This panel closes the left flank of a driving toy robot and covers its wheel. Distances out are from the toy's mid-plane, heights from the floor, and fore and aft from the seam where the front and rear shells meet.

The shells leave a window with corners at 48.5 forward/10.4 up, 36 aft/10.4, 12.5 aft/51.6, 24.5 forward/51.4 and, on the seam, 8.4 and 52.3 up, the first four rounded to a radius of 3 mm, plus 0.2 mm of play. Around it runs a ledge 1.5 mm wide, 55 mm out at the seam and drafted 0.6 degrees outward from there. Notched ribs beyond the window's edge accept anything between 52.5 and 54.5 mm out, up to 2.6 mm past the edge. They sit at heights 17 and 42 in front, 16 and 45 behind, each at a gap 6.9 to 7.5 mm wide in the ledge.

A 40 mm wheel turns behind the panel, centred 12.5 aft and 20 up, with its outer face 52.1 out. Stay within 70 mm out.

Children will pick at the edges, and the toy falls 900 mm. Pink, scratch-proof colour; 100,000 a year.

The shells close on the panel from front and rear, so they can hold it without screws or glue. Four tabs, 6 mm wide and 1.8 mm thick, reach 2.4 mm past the edge into the notched ribs. Their tips are bevelled to find the notches. Each tab has a root that runs up to the face, because a thin tab on the skirt alone would be easy to snap. Inward pushes go to the ledge through a 1.5 mm skirt, so the tabs only keep the panel from coming out.

It is moulded in pink ABS, coloured right through. The face is 1.2 mm thick at the border and 1.7 mm in the middle, where a field stands 0.5 mm proud. It is domed, with a radius of 120 mm upward and 500 mm lengthwise, which stiffens the thin wall and carries it well clear of the wheel. The highest point is 62.3 mm out.

CAD program (build123d, mm):

```python
"""Side panel left."""

import math
from functools import cache
from build123d import *

FRONT, BACK = -1, 1
THIN_WALL = 1.5
RIB = 1.2
DRAFT = 1.0
PLAY = 0.2
PANEL_CORNERS, PANEL_RADII = [(-48.5, 10.4), (0, 8.4), (36, 10.4), (12.5, 51.6), (0, 52.3), (-24.5, 51.4)], [3, 0, 3, 3, 0, 3]
PANEL_APEX, PANEL_R_UP, PANEL_R_ALONG, PANEL_BORDER, PANEL_STEP = (61.8, -6, 24), 120, 500, 3, 0.5
PANEL_SEAT = 55
TAB_FACE, TAB_T, TAB_W, TAB_REACH, TAB_ROOT_T, TAB_LEAD = 54.4, 1.8, 6, 2.4, 2.2, 0.6
PANEL_TABS = {FRONT: (17, 42), BACK: (16, 45)}  # heights


def outline(corners, radius=0.0, inset=0.0):
    """A polygon in XY, set in by inset, with one radius for all corners or one for each."""
    area = sum(a[0] * b[1] - b[0] * a[1] for a, b in zip(corners, [*corners[1:], corners[0]]))
    radii = list(radius) if isinstance(radius, (list, tuple)) else [radius] * len(corners)
    points, edges, runs = [Vector(*c) for c in corners], [], []
    for before, here, after, r in zip([points[-1], *points], points, [*points[1:], points[0]], radii):
        u, v = (here - before).normalized(), (after - here).normalized()
        turn = math.atan2(u.cross(v).Z, u.dot(v))
        inward = Vector(-u.Y - v.Y, u.X + v.X) / (1 + u.dot(v)) * math.copysign(1, area)
        here = here + inward * inset
        r = max(r - inset * math.copysign(1, turn * area), 0.3) if r else 0
        back = r * math.tan(abs(turn) / 2)
        runs.append((here - u * back, here + v * back, u if r else None))
    for (start, end, way), (following, _, _) in zip(runs, [*runs[1:], runs[0]]):
        if way:
            edges.append(Edge.make_tangent_arc(start, way, end))
        edges.append(Edge.make_line(end, following))
    return Wire(edges)


def station(axis, at):
    """The plane square to an axis: its own x and y are (y, z) for x, (x, z) for y and (x, y) for z."""
    return {"x": Plane.YZ.offset(at), "y": Plane.XZ.offset(-at), "z": Plane.XY.offset(at)}[axis]


def prism(corners, axis, start, end, radius=0.0, inset=0.0, draft=0.0):
    """An outline drawn along an axis from start to end, growing smaller by the draft angle."""
    if not draft:
        return Solid.extrude(Face(station(axis, start) * outline(corners, radius, inset)), station(axis, end).origin - station(axis, start).origin)
    taper = abs(end - start) * math.tan(math.radians(draft))
    return Solid.make_loft([station(axis, start) * outline(corners, radius, inset), station(axis, end) * outline(corners, radius, inset + taper)], ruled=True)


def panel_seat(y):
    """x of the ledge under a side panel; it has the draft of a rib in each shell."""
    return PANEL_SEAT + abs(y) * math.tan(math.radians(0.6))


def beyond_panel_seat():
    return prism([(panel_seat(70), -70), (PANEL_SEAT, 0), (panel_seat(70), 70), (110, 70), (110, -70)], "z", -30, 90)


def panel_edge(side, z):
    """y of the side panel's front or rear edge at height z."""
    (y0, z0), (y1, z1) = (PANEL_CORNERS[0], PANEL_CORNERS[5]) if side == FRONT else PANEL_CORNERS[2:4]
    return y0 + (y1 - y0) * (z - z0) / (z1 - z0)


def panel_dome(inset):
    """What lies inside the side panel's face, which is curved both ways."""
    x, y, z = PANEL_APEX
    axis = Axis((x - PANEL_R_ALONG, y, 0), (0, 0, 1))
    arc = [Vector(x - PANEL_R_UP + (PANEL_R_UP - inset) * math.cos(a), y, z + (PANEL_R_UP - inset) * math.sin(a)) for a in (-0.3, 0, 0.3)]
    section = Wire([Edge.make_three_point_arc(*arc), *Wire.make_polygon([arc[2], (40, y, arc[2].Z), (40, y, arc[0].Z), arc[0]], close=False).edges()])
    return Solid.revolve(Face(section).rotate(axis, -8), 16, axis)


def panel_tab(side, z, start, end):
    """The corners (y, z) of a tab, from one reach beyond the panel's edge to another; a reach of TAB_REACH is its square tip."""
    return [(panel_edge(side, z if reach == TAB_REACH else at) + side * reach, at) for reach, at in ((start, z - TAB_W / 2), (end, z - TAB_W / 2), (end, z + TAB_W / 2), (start, z + TAB_W / 2))]


@cache
def make_side_panel_left():
    with BuildPart() as panel:
        add(prism(PANEL_CORNERS, "x", PANEL_SEAT, 64, PANEL_RADII, 0, DRAFT) & panel_dome(0))
        add(prism(PANEL_CORNERS, "x", PANEL_SEAT, 64, [r and r + 1 for r in PANEL_RADII], PANEL_BORDER - 1, 4) & panel_dome(-PANEL_STEP))
        add(prism(PANEL_CORNERS, "x", PANEL_SEAT, 64, PANEL_RADII, THIN_WALL, DRAFT) & panel_dome(RIB), mode=Mode.SUBTRACT)
        add(beyond_panel_seat(), mode=Mode.INTERSECT)
        # Tabs with bevelled tips, each on a root that runs up to the face; they only keep the panel from coming out
        for side, heights in PANEL_TABS.items():
            for z in heights:
                tab = prism(panel_tab(side, z, -TAB_ROOT_T, TAB_REACH), "x", TAB_FACE - TAB_T, TAB_FACE)
                add(tab.chamfer(TAB_LEAD / 2, None, tab.faces().filter_by(Axis.Y).edges().filter_by(Axis.Z)))
                add(prism(panel_tab(side, z, -TAB_ROOT_T, -PLAY), "x", TAB_FACE, 64, draft=-0.6) & panel_dome(RIB / 2))
                add(prism(panel_tab(side, z, -RIB, 0.02), "x", TAB_FACE, PANEL_SEAT + 1))
    return panel.part


result = make_side_panel_left()
```
